This is the starboard outer shell of an electric cargo aircraft. Datum: ground under the rotors' centre; x starboard, y forward, z up, in mm.
- Meets its port twin at x = 0, and ends at a nose bush (y 646, z 213) and a 73.4 tail ring (y −1140, z 305).
- Wing root at x 150: chord y 158 to −222, z 314. Tubes of 29.9 at (y 4, z 322) and 11.9 at (−140, 319.5) pass through without loading the shell, beside plugs of 40 x 14 at (−64, 322) and 16 x 8 at (−27, 322).
- Openings: cargo y −210 to 150 below z 202; hatches y 175 to 450 above z 300, −195 to 135 above 368, and −650 to −365 above 338.
- A fin reaches down to a foot at y −1090, z 4.
- The tail panel's tubes, 12 at y −897 and 8 at y −1012, and two 3 mm leads at y −955 leave the tail cone on lines that rise 28° to starboard from x 0, z 305.
- Screws pass the skin: two M3 for the cargo tray's latch, 10 apart about y −22, z 222; an M4 that locks the wing, at y −108, z 321; and two M3 with 5.7 heads that bear on the tail ring, at y −1125, 45° above and below the side.
- The pusher motor's leads leave through a grommet for a 14 hole at y −1070, z 292, and a 3 mm antenna lead through the crown at x 6, y −691.
- The tail cone needs cooling air.
- Frames inside take flight and landing loads; the shell meets air, rain and knocks.
- 150 a year.

A shell almost 1.8 m long, at 150 a year, calls for a cheap large tool and a tough skin. I vacuum-form it in polycarbonate, 1.15 mm thick, in a hollow tool, so the outer face is the accurate one. Splitting at x = 0 lets body, wing root and fin leave the tool in one piece.

The sheet would thin and tear over sharp corners. The wing root's edge therefore has a 4.6 mm radius, the fin's edges 4 mm, and the blends into the body 6 mm. Crown and keel lean in for draft.

A router cuts the openings, with 3.3 mm corners at the hatches. The holes for the wing tubes are 0.6 mm larger than the tubes, so these never bear on the skin. Five slots in the belly, which run on into the port half, and four in the side pass cooling air; each is 7.5 mm wide. The seam edge is trimmed back 0.08 mm so that the halves close.

The part in CadQuery (millimetres):

```python
"""Right fuselage half."""

import math
import cadquery as cq

HULL = 1.15
SEAM = 0.05
ROUTED_R = 3.3
TRIM = 0.08  # a formed shell is trimmed this far back from its seams
DRAFT = math.tan(math.radians(2))
NOSE_Y, NOSE_Z, TAIL_Y, THRUST_Z, TAIL_R = 650, 213, -1140, 305, 38
HULL_ROWS = [
    (NOSE_Y, 0, NOSE_Z, NOSE_Z, 2), (640, 26, 188, 238, 2), (610, 56, 162, 269, 2.1), (560, 85, 137, 301, 2.2),
    (480, 110, 117, 334, 2.3), (360, 130, 102, 363, 2.3), (200, 141, 96, 385, 2.3), (0, 142, 98, 391, 2.3),
    (-150, 133, 110, 386, 2.3), (-300, 116, 133, 376, 2.3), (-450, 96, 163, 366, 2.3), (-600, 74, 197, 356, 2.3),
    (-750, 56, 226, 348, 2.3), (-900, 45, 248, 344, 2.2),
    *[(y, TAIL_R, THRUST_Z - TAIL_R, THRUST_Z + TAIL_R, 2) for y in (-1090, TAIL_Y - 20)]]
NOSE_CUT_Y, CONE_Y = 646, -880  # the nose bush completes the dome
FOOT_T = 4
FIN_ROWS = [(-2, -1066, -1123, 5.5), (14, -1028, -1121, 6.3), (40, -997, -1118, 7.2), (100, -948, -1110, 9),
            (170, -895, -1101, 11), (230, -848, -1094, 13), (290, -800, -1086, 19)]
STUB_FLARE = [(0, 4), (14, 4.7), (30, 6.5), (50, 9.5), (80, 14)]  # wing root fillet: (depth into the fuselage, growth)
STUB_EDGE_R, FIN_EDGE_R, BLEND_R = 4.6, 4, 6  # a formed sheet needs round edges at the wing root and on the fin
BLADE_BIAS = 0.22  # how far forward a strut's section is thickest
CARGO_BAY = (-210, 150, 50, 202)
HATCHES = {"battery": (175, 450, 300, 450), "avionics": (-195, 135, 368, 450), "radio": (-650, -365, 338, 450)}
VENT_W, VENT_SLANT = 7.5, 45
BELLY_VENTS, BELLY_VENT_L = [-601 - 18 * k for k in range(5)], 72
SIDE_VENTS, SIDE_VENT_Z, SIDE_VENT_L = [-908 - 16 * k for k in range(4)], 275, 26
LATCH_Y, LATCH_TURN, LATCH_PITCH = -22, -9, 10
STUB_ANTENNA_Y = -691
FIREWALL_SCREW_Y = -1125
GROMMET = (14, 10.4)
EDGE = 1.15  # half the trailing edge's thickness
WING_Z, ROOT_X = 314, 150
WING = {
    "lead": (ROOT_X, 158, -0.093), "trail": (0, -222, 0),  # (x, y there, slope)
    1: (0.19, 0.32, (0.20, 0.80, 0.118, 0.048)),  # aerofoil
    -1: (0.052, 0.62, (0.16, 0.94, 0.045, 0.027))}
TAIL_ANGLE = 28
MAIN_SPAR = (4, 8, 33, 30, ROOT_X, 870)
REAR_SLEEVE = (-140, 5.5, 14, 12, ROOT_X, 350)
MAIN_JOINER, REAR_JOINER = (*MAIN_SPAR[:2], 29.9, 26, -480, 480), (*REAR_SLEEVE[:2], 11.9, 8, -340, 340)
TAIL_JOINER, TAIL_SPAR = (-897, 0, 12, 8, 14, 204), (-1012, 0, 8, 6, 14, 430)
POWER_PLUG = (40, 14, 12, 4)
SIGNAL_PLUG = (16, 8, 10, 1)
ROOT_POWER, ROOT_SIGNAL, ROOT_LOCK, TAIL_SIGNAL = (-64, 8), (-27, 8), (-108, 7), (-955, 0)  # (y, height over the wing's chord plane, or for the last over the tail's)


def smooth(xs, values, x):
    """The value at x on a cubic through the given ones that never overshoots them."""
    rates = [(b - a) / (q - p) for a, b, p, q in zip(values, values[1:], xs, xs[1:])]
    slopes = [rates[0], *(2 * p * q / (p + q) if p * q > 0 else 0 for p, q in zip(rates, rates[1:])), rates[-1]]
    k = max([0] + [i for i in range(len(rates)) if xs[i] <= x])
    step = xs[k + 1] - xs[k]
    t = (x - xs[k]) / step
    return ((1 + 2 * t) * (1 - t) ** 2 * values[k] + t * (1 - t) ** 2 * step * slopes[k]
            + t * t * (3 - 2 * t) * values[k + 1] + t * t * (t - 1) * step * slopes[k + 1])


def spread(rows, count, bunch=0.8):
    """Rows along their outline, closer together toward both ends, which keeps a loft fair."""
    run = [0]
    for a, b in zip(rows, rows[1:]):
        run.append(run[-1] + math.dist(a[:3], b[:3]))
    shares = [(1 - bunch) * t + bunch * math.sin(math.pi * t / 2) ** 2 for t in (k / (count - 1) for k in range(count))]
    return [[smooth(run, column, run[-1] * share) for column in zip(*rows)] for share in shares]


def spline(points, tangents=None):
    return cq.Edge.makeSpline([cq.Vector(p) for p in points], tangents, parameters=list(range(len(points))), scale=False)


def swell(turn, fullness):
    """The point of the unit superellipse in that direction."""
    c, s = math.cos(turn), math.sin(turn)
    radius = (abs(c) ** fullness + abs(s) ** fullness) ** (-1 / fullness)
    return radius * c, radius * s


def hull_row(y):
    """Half width, keel, crown and fullness of the fuselage at y."""
    run = [math.sqrt(NOSE_Y - row[0]) for row in HULL_ROWS]
    return [smooth(run, column, math.sqrt(max(NOSE_Y - y, 0))) for column in list(zip(*HULL_ROWS))[1:]]


def hull_station(y, inset):
    """The row that lies inset under the skin at y, with its own y first."""
    row, fore, aft = hull_row(y), hull_row(y + 0.05), hull_row(y - 0.05)
    slopes = [(a - b) / 0.1 for a, b in zip(fore, aft)]
    shift = inset * slopes[0] / math.hypot(1, slopes[0])
    return [y + shift, *(v + s * shift + way * inset * math.hypot(1, s) for v, s, way in zip(row, slopes, (-1, 1, -1, 0)))]


def hull_point(row, turn):
    """x and z on a fuselage section; crown and keel lean in from the seam by the draft."""
    half, keel, crown, fullness = row
    u, v = swell(turn, fullness)
    lean = DRAFT * min(1, (fullness - 2) / 0.2)  # a round section has draft of itself
    return half * u, (keel + crown) / 2 + ((crown - keel) / 2 - lean * half * abs(u) * (1 - abs(u))) * v


def hull_ring(y, row):
    """A fuselage section."""
    points = [hull_point(row, math.radians(a)) for a in range(-90, 91, 15)]
    pace = row[0] * math.radians(15)
    return cq.Wire.assembleEdges([
        spline([(way * x, y, z) for x, z in points[::way]],
               [cq.Vector(pace, 0, DRAFT * pace) * way, cq.Vector(-pace, 0, DRAFT * pace) * way])
        for way in (1, -1)])


def hull_body(inset=0.0):
    """The bare fuselage, inset under its skin."""
    first, last, count = 0.9, math.sqrt(NOSE_Y - CONE_Y), 26  # close together at the nose, then even along the tail cone
    ys = [NOSE_Y - (first + (last - first) * k / count) ** 2 for k in range(count)] + list(range(CONE_Y, HULL_ROWS[-1][0] - 1, -40))
    stations = [hull_station(y, inset) for y in ys]
    return cq.Solid.makeLoft([hull_ring(y, row) for y, *row in stations])


def hull_spot(y, turn, inset=0.0):
    """The plane that touches the fuselage at y, turn degrees up from the starboard side: z outward, y forward."""
    def at(station, angle):
        station, *row = hull_station(station, inset)
        x, z = hull_point(row, math.radians(angle))
        return cq.Vector(x, station, z)
    along, around = at(y + 1, turn) - at(y - 1, turn), at(y, turn + 3) - at(y, turn - 3)
    normal = along.cross(around).normalized()
    return cq.Plane(at(y, turn), xDir=along.cross(normal), normal=normal)


def blade_points(lead, trail, half, turns):
    """One flank of a strut's section with rounded edges, as (thickness, y)."""
    return [(half * math.sin(t) * (1 + BLADE_BIAS * math.cos(t)), (lead + trail) / 2 + (lead - trail) / 2 * math.cos(t)) for t in turns]


def fin_body(inset=0.0):
    """The ventral fin: a thin blade, padded all round so that its swept edges are round."""
    rows, rims = spread(FIN_ROWS, 16, bunch=0.3), []
    turns = [math.pi * (k / 24) ** 2 * (3 - k / 12) for k in range(25)]  # close together round both edges
    for below, (z, lead, trail, half), above in zip(rows[:1] + rows, rows, rows[1:] + rows[-1:]):
        front, rear = (math.hypot(1, (above[k] - below[k]) / (above[0] - below[0])) for k in (1, 2))
        lead, trail, half, points = lead - FIN_EDGE_R * front, trail + FIN_EDGE_R * rear, half - FIN_EDGE_R, []
        for turn, (x, y) in zip(turns, blade_points(lead, trail, half, turns)):
            slant = front if turn < math.pi / 2 else rear
            out = cq.Vector((lead - trail) / 2 * math.sin(turn), slant * half * (math.cos(turn) + BLADE_BIAS * math.cos(2 * turn))).normalized() * (FIN_EDGE_R - inset)
            points.append((x + out.x, y + slant * out.y))
        ends = [cq.Vector(points[1][0], 0), cq.Vector(-points[-2][0], 0)]
        rims.append(cq.Wire.assembleEdges([spline([(way * x, y, z) for x, y in points[::way]], ends[::way]) for way in (1, -1)]))
    return cq.Solid.makeLoft(rims)


def edge_y(panel, edge, x):
    start, y, slope = panel[edge]
    return y + (x - start) * slope


def flank(panel, side, x, inset=0.0):
    """The upper (side 1) or lower (-1) flank at x as (y, z): the trailing edge, the end of the straight, then the nose."""
    slope, straight, (handle, crest, height, nose) = panel[side]
    trail = edge_y(panel, "trail", x)
    chord = edge_y(panel, "lead", x) - trail
    poles = [cq.Vector(u * chord, EDGE + slope * u * chord) for u in (straight, straight + handle)]
    poles += [cq.Vector(crest * chord, height * chord), cq.Vector(chord * (1 - DRAFT * nose), nose * chord), cq.Vector(chord, 0)]
    curve = cq.Edge.makeBezier(poles)
    spots = [(cq.Vector(0, EDGE), cq.Vector(1, slope))]
    spots += [(curve.positionAt(t, mode="parameter"), curve.tangentAt(t, mode="parameter"))
              for t in (math.sin(k * math.pi / 30) * 0.5 + k / 30 for k in range(16))]
    points = [p + cq.Vector(way.y, -way.x).normalized() * inset for p, way in spots]
    return [(trail + p.x, side * p.y) for p in points[:-1]] + [(trail + points[-1].x, 0)]


def fillet_foil(panel, x, at, growth):
    """The aerofoil of x, grown all round and set at another station: a section of a root fillet."""
    upper, lower = ([cq.Vector(at, y, z) for y, z in flank(panel, side, x, -growth)] for side in (1, -1))
    back = cq.Edge.makeTangentArc(lower[0], lower[0] - lower[1], upper[0])
    return cq.Wire.assembleEdges([
        cq.Edge.makeLine(*upper[:2]), spline(upper[1:]), spline(lower[:0:-1]), cq.Edge.makeLine(lower[1], lower[0]), back])


def stub_body(inset=0.0):
    """The wing root fillet of the fuselage."""
    face = ROOT_X - SEAM
    stub = cq.Solid.makeLoft([fillet_foil(WING, ROOT_X, face - max(depth, inset), growth - inset) for depth, growth in STUB_FLARE])
    rim = cq.Workplane(obj=stub).edges(">X").vals()
    return stub.fillet(STUB_EDGE_R - 0.7 * inset, rim).moved(cq.Location((0, 0, WING_Z)))


def joint_edges(joined, *parts):
    """The edges along which the parts meet: those that none of them had before."""
    old = cq.Compound.makeCompound([edge for part in parts for edge in part.Edges()])
    return [edge for edge in joined.Edges()
            if cq.Vertex.makeVertex(*edge.positionAt(0.5).toTuple()).distance(old) > 0.01]


def fuselage_body(inset=0.0):
    """The fuselage with its fin and its starboard wing root."""
    whole = hull_body(inset)
    for part in (stub_body(inset), fin_body(inset)):
        joined = whole.fuse(part)
        whole = joined.fillet(BLEND_R + inset, joint_edges(joined, whole, part))
    return cq.Workplane(obj=whole)


def routed(y, z, width, height):
    """A cutter for a rounded window in the side, centred on (y, z)."""
    return (cq.Workplane("YZ", origin=(0, y, z)).rect(width, height).extrude(2 * ROOT_X)
            .edges("|X").fillet(ROUTED_R))


def side_openings():
    """What the router cuts from the side of the starboard half."""
    cutters = cq.Workplane("YZ")
    for rear, front, low, high in (CARGO_BAY, *HATCHES.values()):
        cutters.add(routed((rear + front) / 2, (low + high) / 2, front - rear, high - low))
    for y in SIDE_VENTS:
        cutters.add(cq.Workplane("YZ", origin=(0, y, SIDE_VENT_Z)).slot2D(SIDE_VENT_L, VENT_W, 90).extrude(2 * ROOT_X))
    for (y, z), (width, height, *_) in ((ROOT_POWER, POWER_PLUG), (ROOT_SIGNAL, SIGNAL_PLUG)):
        cutters.add(routed(y, WING_Z + z, width + 3, height + 3))
    for y, z, d, *_ in (MAIN_JOINER, REAR_JOINER):
        cutters.add(cq.Workplane("YZ", origin=(0, y, WING_Z + z)).circle(d / 2 + 0.3).extrude(2 * ROOT_X))
    return cutters


def belly_vent_end(y):
    """The centre of the round end of a belly vent, on the skin."""
    turns = [math.radians(a) for a in range(-90, 0, 5)]
    x, z = zip(*[hull_point(hull_row(y), turn) for turn in turns])
    reach = (BELLY_VENT_L - VENT_W) / 2
    return cq.Vector(reach, y, smooth(x, z, reach))


def belly_vents():
    """The cutters of the slanting belly vents."""
    slant = math.radians(90 - VENT_SLANT)
    cutters = cq.Workplane()
    for y in BELLY_VENTS:
        plane = cq.Plane(belly_vent_end(y), xDir=(math.cos(slant), 0, math.sin(slant)), normal=(-math.sin(slant), 0, math.cos(slant)))
        cutters.add(cq.Workplane(plane).workplane(offset=-BELLY_VENT_L / 2).center(-BELLY_VENT_L / 2, 0)
                    .slot2D(BELLY_VENT_L + VENT_W, VENT_W).extrude(BELLY_VENT_L))
    return cutters


def drilled_holes():
    """Holes of the starboard half as (plane on the skin, diameter)."""
    latch = hull_spot(LATCH_Y, LATCH_TURN)
    holes = [(cq.Plane(latch.toWorldCoords((0, y, 0)), normal=latch.zDir), 3.4) for y in (-LATCH_PITCH / 2, LATCH_PITCH / 2)]
    for turn in (math.radians(-45), math.radians(45)):
        x, z = TAIL_R * math.cos(turn), TAIL_R * math.sin(turn)
        holes.append((cq.Plane((x, FIREWALL_SCREW_Y, THRUST_Z + z), normal=(x, 0, z)), 6.5))
    holes.append((cq.Plane((ROOT_X, ROOT_LOCK[0], WING_Z + ROOT_LOCK[1]), normal=(1, 0, 0)), 4.5))
    u, v = math.cos(math.radians(TAIL_ANGLE)), math.sin(math.radians(TAIL_ANGLE))
    for y, d in ((TAIL_JOINER[0], TAIL_JOINER[2] + 0.5), (TAIL_SPAR[0], TAIL_SPAR[2] + 0.5), (TAIL_SIGNAL[0], 8)):
        holes.append((cq.Plane(((TAIL_R + 2) * u, y, THRUST_Z + (TAIL_R + 2) * v), normal=(u, 0, v)), d))
    return holes + [(hull_spot(-1070, -20), GROMMET[0]), (hull_spot(STUB_ANTENNA_Y, 84), 6)]


def bores(holes, depth=6):
    """Cutters for holes given as (plane, diameter), reaching depth to either side of the plane."""
    cutters = cq.Workplane()
    for plane, d in holes:
        cutters.add(cq.Workplane(plane).workplane(offset=-depth).circle(d / 2).extrude(2 * depth))
    return cutters


room = cq.Workplane(origin=(TRIM, TAIL_Y + TRIM, FOOT_T + TRIM)).box(
    2 * ROOT_X - TRIM, NOSE_CUT_Y - TAIL_Y - 2 * TRIM, 500 - FOOT_T - TRIM, centered=False)

half = (
    fuselage_body().clean()
    .cut(fuselage_body(HULL))
    .intersect(room)
    .cut(side_openings())
    .cut(belly_vents())
    .cut(bores(drilled_holes(), 8))
)

result = half
```
